This part joins a robot's bend axis to its tool drive; measured from the wrist centre, with x along the bend axis and y toward the tool, the bend reducer's 225 mm output face lies at x = 60 with nine M12 screws on a 170 mm circle, and its fixed case begins at x = 70. On the other side a 50 × 72 × 12 mm bearing and a 6 mm seal lie between x = −40 and −58, beside a fixed wall at x = −60, whose 8 mm gauge-pin hole at y = 70, z = 47 lines up with one in the part at zero bend; the tool reducer seats at y = 200 on a 204 mm flange with twelve M8 screws on a 184 mm circle, its 165 mm body reaching back to y = 184, and an 80 mm shaft carrier with four M5 screws on a 98 mm circle is centred at y = 176. Mitre gears 70 mm across meet at the centre in grease, the part swings 125° each way past a fixed housing that begins 133 mm behind the axis, and it must take 5.5 kN m at peak; 1,000 are needed yearly.

Machined seats on two crossing axes round a closed grease room suit a casting, and the peak moment suits ductile iron. One core forms the whole grease room; the bore for bearing and seal is cut from the solid.

The body is 116 mm high round a 74 mm room, which clears the mitre gears and leaves 21 mm of wall above and below. Along the bend axis the room widens to 90 mm, and the wall there is 13 mm. Round the 74 mm room the section modulus is about 190,000 mm³, so 5.5 kN m gives 29 MPa; at the bend axis the two 13 mm walls have about 115,000 mm³, and would take 48 MPa even without the flange's help.

A 256 mm flange meets the bend reducer. Its radius of 128 mm passes the fixed housing by 5 mm, and its rim laps 6 mm over the reducer's output to centre on it, still 4 mm short of the case. The M12 threads run through 33 mm of iron. On the left a 90 mm nose holds bearing and seal in one 72 mm bore and stops 2 mm from the wall. The front drum is bored for the tool reducer and the shaft carrier from one side, so both share a centre line.

The drum's vent plug, at z = 73 on its back, seals under its head. On bare cast iron, which leans 1.2° there, the 10 mm head would stand 0.2 mm open on one side, and grease could weep out. So that port has a 12 mm spot face down to y = 168, which leaves 8 mm of thread; its cutter passes 3 mm above the boss on top of the body, where a 16 mm one would have 1 mm.

CAD program (CadQuery, mm):

```python
"""Tilting housing."""

import math
import cadquery as cq

RIGHT, LEFT, FRONT, BACK, UP, DOWN = (1, 0, 0), (-1, 0, 0), (0, 1, 0), (0, -1, 0), (0, 0, 1), (0, 0, -1)
DRAFT, STOCK, PRINT, BLEND = 1.2, 3, 50, 5  # castings: degrees, machining stock, length of a core print, fillet
PITCH = {3: 0.5, 4: 0.7, 5: 0.8, 6: 1, 8: 1.25, 10: 1.5, 12: 1.75, 16: 2}
TAP_DRILL = {3: 2.5, 4: 3.3, 5: 4.2, 6: 5, 8: 6.8, 10: 8.5, 12: 10.2, 16: 14}


class SPOT_FACE:  # under a vent plug's head, in a casting
    d, deep = 16, 2


ZERO_PIN = 8  # each axis is mastered by a gauge pin in two reamed holes that line up at its zero
DRILL_POINT, JIG_POINT = 140, 118
BEARING = {"6910": (50, 72, 12, 130)}  # bore, outside, width, grams


def evenly(count, first=0):
    return [first + 360 * k / count for k in range(count)]


def above_and_below(*angles):
    return [*angles, *(-a for a in angles)]


class BEND_REDUCER:
    carrier = 225
    circle, angles, screw = 170, evenly(10)[1:], 12


class TWIST_REDUCER:
    flange, body, flange_to = 204, 165, 50
    case_circle, case_angles, case_screw = 184, evenly(12, 15), 8


BEND_FACE = 60


class SMALL_BEVEL:
    end = 40


HAND_LEFT, HAND_HALF, HAND_ROOM = -46, 58, 74


class HAND_NOSE:
    d, x = 90, -58


class HAND_BOSS:
    d, y, high = 56, 110, 6


BEND_ZERO = (70, 47)  # y, z


class HAND_FLANGE:
    d, inner, face, eye = 256, 27, 66, 90


DRUM_FROM, DRUM_FLOOR, TWIST_FACE = 165, 176, 250


class QUILL:
    pilot, pilot_long = 80, 12
    circle, angles, screw = 98, above_and_below(60, 120), 5


def facing(way, x=0, y=0, z=0):
    """A plane whose normal looks that way."""
    return cq.Plane(origin=(x, y, z), xDir=FRONT if way[0] else RIGHT, normal=way)


def circle_of(diameter, angles):
    return [(diameter / 2 * math.cos(math.radians(a)), diameter / 2 * math.sin(math.radians(a))) for a in angles]


def ports(inlet, vent):
    """A grease nipple seals in its taper thread; the vent plug seals under its head, on a spot face."""
    return [inlet, cq.Workplane(vent).workplane(offset=-SPOT_FACE.deep).plane]


HAND_BOSSES = [facing(way, 0, HAND_BOSS.y, way[2] * (HAND_HALF + HAND_BOSS.high)) for way in (DOWN, UP)]
DRUM_PORTS = ports(*[facing(BACK, 0, DRUM_FROM + 1, z) for z in (-73, 73)])  # grease for the twist reducer
HAND_PORTS = ports(*HAND_BOSSES)


def boss(way, d, start, end):
    """A cast cylinder that lies along the parting, its two ends drafted."""
    reach = 400
    lean = reach * math.tan(math.radians(DRAFT))
    ridge = [(start, 0), (start + lean, -reach), (end - lean, -reach), (end, 0), (end - lean, reach), (start + lean, reach)]
    side = cq.Plane(origin=(0, 0, 0), xDir=way, normal=cq.Vector(*way).cross(cq.Vector(*UP)))
    roof = cq.Workplane(side).workplane(offset=-reach).polyline(ridge).close().extrude(2 * reach)
    return (
        cq.Workplane(facing(way))
        .transformed(rotate=(0, 0, 45), offset=(0, 0, start - 1))
        .circle(d / 2)
        .extrude(end - start + 2)
        .intersect(roof)
    )


def blend(body, shape, radius=BLEND):
    """Adds a shape to a casting, with a fillet where the two meet."""
    old = cq.Compound.makeCompound(body.edges().vals() + shape.edges().vals())

    def is_new(edge):
        middle = cq.Vertex.makeVertex(*edge.positionAt(0.5).toTuple())
        return old.distance(middle) > 0.001

    return body.union(shape).edges().filter(is_new).fillet(radius)


def turned(plane, profile, points=((0, 0),)):
    """Cutters of a revolved profile (radius, height), one at each point of a plane."""
    tool = cq.Workplane("XZ").polyline(profile).close().revolve(360, (0, 0), (0, 1)).val()
    return cq.Workplane(plane).pushPoints(list(points)).eachpoint(lambda loc: tool.moved(loc), True)


def face_off(plane, d, stock=4 * STOCK):
    """Mills the stock off a round face."""
    return turned(plane, [(0, 0), (d / 2, 0), (d / 2, stock), (0, stock)])


def bore(plane, d, depth, lead=1):
    """A flat-bottomed seat with a lead-in chamfer."""
    mouth = [(d / 2, -lead), (d / 2 + lead, 0)] if lead else [(d / 2, 0)]
    return turned(plane, [(0, 0), (0, -depth), (d / 2, -depth), *mouth])


def drill(plane, d, depth, point=DRILL_POINT):
    """A drilled hole, depth to its shoulder."""
    tip = d / 2 / math.tan(math.radians(point / 2))
    return turned(plane, [(0, 0), (0, -depth - tip), (d / 2, -depth), (d / 2, 0)])


def spot_face(seat, d=SPOT_FACE.d, deep=SPOT_FACE.deep):
    """A flat cutter takes the cast skin off, down to a head's seat."""
    return face_off(seat, d, deep)


def tap(plane, d, depth, points=((0, 0),), through=False, point=DRILL_POINT):
    """A tapped hole of coarse pitch; a blind one is drilled three pitches deeper."""
    pitch, core = PITCH[d], TAP_DRILL[d] / 2
    floor, end = depth + (5 if through else 3) * pitch, depth + 2.5 * pitch * through
    tip = core / math.tan(math.radians(point / 2))
    return turned(plane, [(0, 0), (0, -floor - tip), (core, -floor), (core, -end), (d / 2, -end), (d / 2, 0)], points)


def jig_tap(plane, d, depth, through=False):
    """A hole drilled and tapped in a jig, under the radial drill."""
    return tap(plane, d, depth, through=through, point=JIG_POINT)


def tilting_housing_outside():
    face = TWIST_FACE - TWIST_REDUCER.flange_to
    belt = (
        cq.Workplane("YZ", origin=(-BEND_FACE, face / 2, 0))
        .slot2D(face + 2 * HAND_HALF, 2 * HAND_HALF)
        .extrude(2 * BEND_FACE)
    )
    housing = (
        cq.Workplane("XY", origin=(HAND_LEFT, -2 * HAND_HALF, 0))
        .rect(4 - 2 * HAND_LEFT, DRUM_FROM + 10 + 2 * HAND_HALF, centered=False)
        .extrude(HAND_HALF + 5, taper=DRAFT)
        .mirror("XY", union=True)
        .intersect(belt)
    )
    housing = blend(housing, boss(RIGHT, HAND_FLANGE.d, HAND_FLANGE.inner, HAND_FLANGE.face + STOCK + 2))
    housing = blend(housing, boss(FRONT, TWIST_REDUCER.flange, DRUM_FROM, face + STOCK + 2))
    housing = blend(housing, boss(RIGHT, HAND_NOSE.d, HAND_NOSE.x - STOCK - 1, 0))
    for port in HAND_BOSSES:
        high = 2 * HAND_BOSS.high
        root = port.origin - port.zDir * high
        housing = housing.union(
            cq.Workplane(obj=cq.Solid.makeCone(HAND_BOSS.d / 2 + 2, HAND_BOSS.d / 2, high, root, port.zDir))
        )
    return housing


def tilting_housing_rooms():
    return (
        boss(RIGHT, HAND_FLANGE.eye, -HAND_ROOM / 2 - 0.5, HAND_FLANGE.face + PRINT)
        .union(cq.Workplane(facing(FRONT)).circle(HAND_ROOM / 2).extrude(DRUM_FLOOR + 20))
        .union(boss(FRONT, TWIST_REDUCER.body - 2 * STOCK, DRUM_FLOOR + STOCK, TWIST_FACE))
    )


r, flange = TWIST_REDUCER, facing(RIGHT, HAND_FLANGE.face)
nose = facing(LEFT, HAND_NOSE.x)
drum, floor = facing(FRONT, y=TWIST_FACE - r.flange_to), facing(FRONT, y=DRUM_FLOOR)

housing = tilting_housing_outside().cut(tilting_housing_rooms())
housing = (
    housing
    .cut(face_off(flange, HAND_FLANGE.d + 4))
    .cut(bore(flange, BEND_REDUCER.carrier, HAND_FLANGE.face - BEND_FACE))
    .cut(tap(facing(RIGHT, BEND_FACE), BEND_REDUCER.screw, BEND_FACE - HAND_FLANGE.inner,
             circle_of(BEND_REDUCER.circle, BEND_REDUCER.angles), through=True))
    .cut(face_off(nose, HAND_NOSE.d + 4))
    .cut(bore(nose, BEARING["6910"][1], -SMALL_BEVEL.end - HAND_NOSE.x))  # for the bearing, and the seal outside it
    .cut(drill(facing(LEFT, HAND_LEFT, *BEND_ZERO), ZERO_PIN, 12))
    .cut(bore(facing(LEFT, -SMALL_BEVEL.end), BEARING["6910"][1] - 6, 5, lead=0))
    .cut(face_off(drum, r.flange + 4))
    .cut(bore(drum, r.body, TWIST_FACE - r.flange_to - DRUM_FLOOR))
    .cut(bore(floor, QUILL.pilot, QUILL.pilot_long + 1))
    .cut(tap(drum, r.case_screw, 21, circle_of(r.case_circle, r.case_angles)))
    .cut(tap(floor, QUILL.screw, 12, circle_of(QUILL.circle, QUILL.angles)))
)
housing = housing.cut(spot_face(HAND_PORTS[1]))
for port in HAND_PORTS:
    housing = housing.cut(jig_tap(port, 6, HAND_HALF + HAND_BOSS.high - HAND_ROOM / 2, through=True))
housing = housing.cut(spot_face(DRUM_PORTS[1], 12))  # a small one, as its cutter passes over the boss on top
for port in DRUM_PORTS:
    housing = housing.cut(jig_tap(port, 6, DRUM_FLOOR - DRUM_FROM, through=True))

result = housing
```
